Background: two panel instruments are wired through an opening in the back of a control cabinet. The hatch closes it afterwards, with mains voltage behind.

Measured from the opening's centre:
- The opening is 270 × 90 mm with 8 mm corners.
- M4 nuts sit at (±100, ±54).
- The back is flat to 145 mm on either side and to 68 mm above.
- The hatch is earthed by a wire from inside, long enough to lay it aside.
- No load but handling; indoors.
- It must come off with one hand tool.
- 30 a year.

With no load to carry, the hatch is a flat plate that laps the opening. At 290 × 124 mm it covers 10 mm at each end and 17 mm above and below, where the screws need the width. The top edge stays 6 mm inside the flat part of the back, so no gap opens under it where the back bends away.

Steel sheet 1.5 mm thick stays flat enough between four screws without a folded rim, so laser cutting is the only forming step. Corners are rounded to 3 mm, edges brushed, and the plate is powder coated.

The screw holes are 5 mm for M4, which allows for scatter in the nuts. An earth stud is pressed into the middle, on a masked spot, where the opening leaves room for its wire.

The part in CadQuery (millimetres):

```python
"""Cabinet hatch, drawn in its place on the cabinet: z is up, the opening's centre is at x = 31, z = 429, and the back's outer face is y = 337."""

import cadquery as cq

PLATE_R = 3
SHEET = 1.52
CAB_X = (-119, 181)
CAB_Y = (222, 337)
CAB_MID = sum(CAB_X) / 2
HATCH_W = 290
HATCH_H = 124
HATCH_AT = (CAB_MID, CAB_Y[1], 429)
HATCH_FIXING = 5
HATCH_STUD = 4  # earth stud, one wire on it

hatch = (
    cq.Workplane("XZ", origin=HATCH_AT)
    .rect(HATCH_W, HATCH_H)
    .extrude(-SHEET)
    .edges("|Y")
    .fillet(PLATE_R)
    .faces("<Y")
    .workplane(origin=HATCH_AT)
    .rect(2 * 100, 2 * 54, forConstruction=True)
    .vertices()
    .hole(HATCH_FIXING)
    .faces("<Y")
    .workplane(origin=HATCH_AT)
    .hole(HATCH_STUD)
)

result = hatch
```
